- One of two pockets in a wall unit's front cover in which its lift-up lid turns.
- Datum: the hinge axis, 6.5 mm off the wall and 5.5 mm below the cover's top edge.
- The lid's lug is 21 mm wide, with a 4.5 mm radius about the axis, and reaches 7.5 mm below it.
- Two bought torque inserts, one each side: splined barrel 5 x 6 mm, 3 mm shaft into the lug, 0.2 N m each. They are pushed in from the sides.
- The cover has a 35.5 mm wide notch, open at the top. Behind it are two bosses with 2.3 mm pilot holes, 22 mm either side, 5 mm below the axis, ending 4.5 mm off the wall. The notch ends 11.25 mm below the axis. The cover's skirt is 2 mm thick; its rim stands 10 mm off the wall, and its face, set in by 3.5 mm, 14 mm.
- The lid's 3 mm back rim must be stopped just past 90 degrees. At 90 degrees its edge lies 7 mm above the axis, and 2.5 to 5.5 mm from it towards the wall.
- Visible from the front; self-extinguishing.
- 100,000 a year.

The barrels lie across the pocket, so their seats need side pins in the mould. A small separate piece lets the pins in from both sides. It is moulded in PC-ABS V0.

The body is 35 mm wide and follows the cover's outer form. The pocket is about 21.5 mm wide at the axis and its floor lies 1 mm off the wall, which leaves 1 mm under the lug. Each ear has a 4.92 mm bore for the 5 mm barrel, so the splines bite. The bore ends at a 0.7 mm shoulder with a 3.3 mm hole for the shaft. The ears are cored from behind to keep them from sinking.

Wings 4.5 mm thick reach the bosses and take two 2.9 mm tapping screws, with heads sunk 2.5 mm from behind. A pad 1.2 mm high on each ear stops the lid's rim.

CAD program (CadQuery, mm):

```python
"""Hinge cup. The framed pocket for a lug, flush with the cover's face and rim. Lid and cups come off together, by four screws.

The origin lies on the wall, midway along the cup and 132 mm below the hinge axis; y points up, z out of the wall.
"""

import cadquery as cq

WIDTH, HEIGHT, CORNER = 400, 275, 20
WALL, SKIRT, DRAFT = 2.5, 2, 1
RIM = 10
FACE = 14
STEP = 3.5
HINGE_Y = HEIGHT / 2 - 5.5
HINGE_Z = 6.5
LUG_W = 21
POCKET_W, POCKET_Y, POCKET_FLOOR = LUG_W + 0.4, HINGE_Y - 8.5, 1
BARREL_D = 5
BARREL_L = 6
SHAFT_D = 3
KNURL_BITE = 0.08
BARREL_X, SHAFT_HOLE = POCKET_W / 2 + 0.8, SHAFT_D + 0.3  # the shoulder that a barrel is pressed against
CUP_W, CUP_Y = 2 * (BARREL_X + BARREL_L), POCKET_Y - WALL
CUP_L = 30
CUP_R = 4
WING_W, WING_H, WING_Y = 11.5, 4.5, (CUP_Y - 1.5, HEIGHT / 2 - SKIRT - 0.05)  # the wings butt on the cover's skirt
CUP_SCREWS, CUP_SEAT, CUP_HEAD_D = [(s * (CUP_W / 2 + 4.5), 127) for s in (-1, 1)], 2.5, 6
TAPPING_HOLE = 3.2
EAR_X, EAR_CORE_Y, EAR_CORE = (POCKET_W + CUP_W) / 4, POCKET_Y + 2, (2.8, 4.5)
STOP_H = 1.2
SIDES = (-1, 1)


def pad(length, width, radius, z, height, taper=DRAFT, at=(0, 0)):
    """A drafted block with round corners that starts at z; a negative height points into the wall."""
    outline = cq.Sketch().rect(length, width)
    if radius:
        outline = outline.vertices().fillet(radius).reset()
    plane = cq.Plane(origin=(*at, z), xDir=(1, 0, 0), normal=(0, 0, height))
    return cq.Workplane(plane).placeSketch(outline).extrude(abs(height), taper=taper)


def cover_body():
    """All that lies behind the cover's face, around the cup."""
    rim = pad(WIDTH, HEIGHT, CORNER, 0, RIM).faces(">Z").edges().fillet(1.5)
    face = pad(WIDTH - 2 * STEP, HEIGHT - 2 * STEP, CORNER - STEP, RIM, FACE - RIM, 3)
    return rim.union(face).faces(">Z").edges().fillet(2)


def lid_stop(x, width, height=STOP_H):
    """A pad on the top edge, under the rim of the open lid."""
    return pad(width, height + 1, 0, 0, HINGE_Z, 0.5, (x, (HEIGHT + height - 1) / 2))


def cup_outline():
    return pad(CUP_W, CUP_L, CUP_R, 0, FACE, 0.6, (0, CUP_Y + CUP_L / 2))


def wings():
    low, high = WING_Y
    return pad(CUP_W + 2 * WING_W, high - low, 1, 0, WING_H, at=(0, (low + high) / 2))


def barrel_seat(side):
    """The room for a torque insert, from the pocket out through one ear."""
    shaft = (
        cq.Workplane("YZ", origin=(0, HINGE_Y, HINGE_Z))
        .circle(SHAFT_HOLE / 2)
        .extrude(side * BARREL_X)
    )
    barrel = (
        cq.Workplane("YZ", origin=(side * BARREL_X, HINGE_Y, HINGE_Z))
        .circle((BARREL_D - KNURL_BITE) / 2)
        .extrude(side * 2 * CUP_W)
    )
    return shaft.union(barrel)


# A piece of its own, so that side pins can mould its eyes
cup = cup_outline().intersect(cover_body()).union(wings())
for s in SIDES:
    cup = cup.union(lid_stop(s * EAR_X, BARREL_L))
cup = cup.cut(pad(POCKET_W + 0.4, CUP_L, 2.5, FACE, POCKET_FLOOR - FACE, at=(0, POCKET_Y + CUP_L / 2)))
cup = cup.cut(pad(POCKET_W + 2.4, CUP_L + 2, 3.5, FACE, -1.2, 45, (0, POCKET_Y + CUP_L / 2)))
# The ears are cored from behind
for s in SIDES:
    cup = cup.cut(pad(*EAR_CORE, 0.8, 0, FACE - WALL, at=(s * EAR_X, EAR_CORE_Y)))
for s in SIDES:
    cup = cup.cut(barrel_seat(s))
cup = cup.cut(cq.Workplane("XY").pushPoints(CUP_SCREWS).circle(CUP_HEAD_D / 2).extrude(CUP_SEAT))
cup = cup.cut(cq.Workplane("XY").pushPoints(CUP_SCREWS).circle(TAPPING_HOLE / 2).extrude(WING_H))

result = cup
```
